- Job: hangs the roll motor of a drone's camera gimbal below a sprung plate.
- Motor: 27.9 mm round, its axis horizontal and 48.2 mm below the plate's underside. Its rear face has four M2.5 threads: 8 mm to each side of the axis, and 9.5 mm above and below it.
- Plate: two 2.7 mm holes, 9 mm to each side, in a line 2.4 mm behind the motor's rear face. M2.5 screws from above reach 4.1 mm below the plate.
- Load: the motor carries 0.19 kg, centred 50 mm ahead of the screw line. A hard landing makes this 0.5 N m.
- Room: at most 6 mm behind the motor's face, because the frame is close and the gimbal sways.
- Wires are laced down the sides, so edges must be smooth. Ten are made a year.

An angle bracket would need a bend or a second piece. A flat plate on edge, screwed through its top, needs neither, provided it is thick enough to tap. In 4.76 mm stock an M2.5 thread leaves 1.1 mm each side, and the plate is centred on the screw line.

The moment pries the top edge open over half its thickness: 0.5 N m / 2.38 mm is 210 N, or 105 N a screw. Threads 4.8 mm deep in 6061-T6 hold that.

The plate is 28 mm wide, as the motor is, and its lower end is rounded about the motor's axis. A 15 x 16 mm window lightens the middle and leaves two 6.5 mm legs, which see about 10 MPa. It ends 13 mm below the top edge, clear of the drilled holes. A 6 mm eye opens the centre. The outline is milled, the edge tapped in a jig, and tumbling takes off sharp edges before anodising.

The part in CadQuery (millimetres):

```python
"""Upright, drawn lying on its rear face: the origin is on the motor's axis, +y points up to the sprung plate and +z forward to the motor."""

import math
import cadquery as cq

M2, M25, M3, M6 = 2, 2.5, 3, 6
M25_CLEAR = 2.7
TAP_DRILL = {M2: 1.6, M25: 2.05, M3: 2.5, M6: 5}
THICK = 4.76
RAIL_Z = 122
MOTOR_HOLES = (16, 19)
CROSSPIECE_H = 13
DAMPER_T = 1.9
BALL_H = 12
TOP_DAMPER_Z = RAIL_Z - CROSSPIECE_H / 2 - DAMPER_T
LOW_DAMPER_Z = TOP_DAMPER_Z - BALL_H - DAMPER_T
GIMBAL_Z = 51.5
UPRIGHT_W, UPRIGHT_SCREWS, UPRIGHT_WINDOW = 28, 18, (15, 16)
EDGE_THREAD, EDGE_DRILL = 4.8, 6
GUARD_EYE = 6


def mirrored(points):
    return [(side * x, y) for x, y in points for side in (1, -1)]


def polar(diameter, count, start=0):
    turns = [math.radians(start + k * 360 / count) for k in range(count)]
    return [(diameter / 2 * math.cos(a), diameter / 2 * math.sin(a)) for a in turns]


BASE_HOLES = polar(MOTOR_HOLES[0], 2) + polar(MOTOR_HOLES[1], 2, 90)


def turned(points):
    """A half section of (radius, z), revolved about z."""
    return cq.Workplane("XZ").polyline(points).close().revolve(360, (0, 0, 0), (0, 1, 0))


def blind_thread(size, thread, drill):
    """A tapped blind hole from z = 0 downward."""
    core = TAP_DRILL[size] / 2
    return turned([(0, 0), (size / 2, 0), (size / 2, -thread), (core, -thread), (core, -drill), (0, -drill - 0.6 * core)])


UPRIGHT_H = LOW_DAMPER_Z - GIMBAL_Z
UPRIGHT_EDGE = mirrored([(UPRIGHT_SCREWS / 2, UPRIGHT_H)])

window = (
    cq.Workplane("XY")
    .center(0, UPRIGHT_H / 2 + 3)
    .rect(*UPRIGHT_WINDOW)
    .extrude(THICK)
    .edges("|Z")
    .fillet(3)
)

upright = (
    cq.Workplane("XY")
    .moveTo(-UPRIGHT_W / 2, 0)
    .threePointArc((0, -UPRIGHT_W / 2), (UPRIGHT_W / 2, 0))
    .lineTo(UPRIGHT_W / 2, UPRIGHT_H)
    .lineTo(-UPRIGHT_W / 2, UPRIGHT_H)
    .close()
    .pushPoints([(0, 0)])
    .circle(GUARD_EYE / 2)
    .pushPoints(BASE_HOLES)
    .circle(M25_CLEAR / 2)
    .extrude(THICK)
    .cut(window)
)

# tapped holes in the top edge
edge_thread = blind_thread(M25, EDGE_THREAD, EDGE_DRILL).rotate((0, 0, 0), (1, 0, 0), -90)
for x, y in UPRIGHT_EDGE:
    upright = upright.cut(edge_thread.translate((x, y, THICK / 2)))

result = upright
```
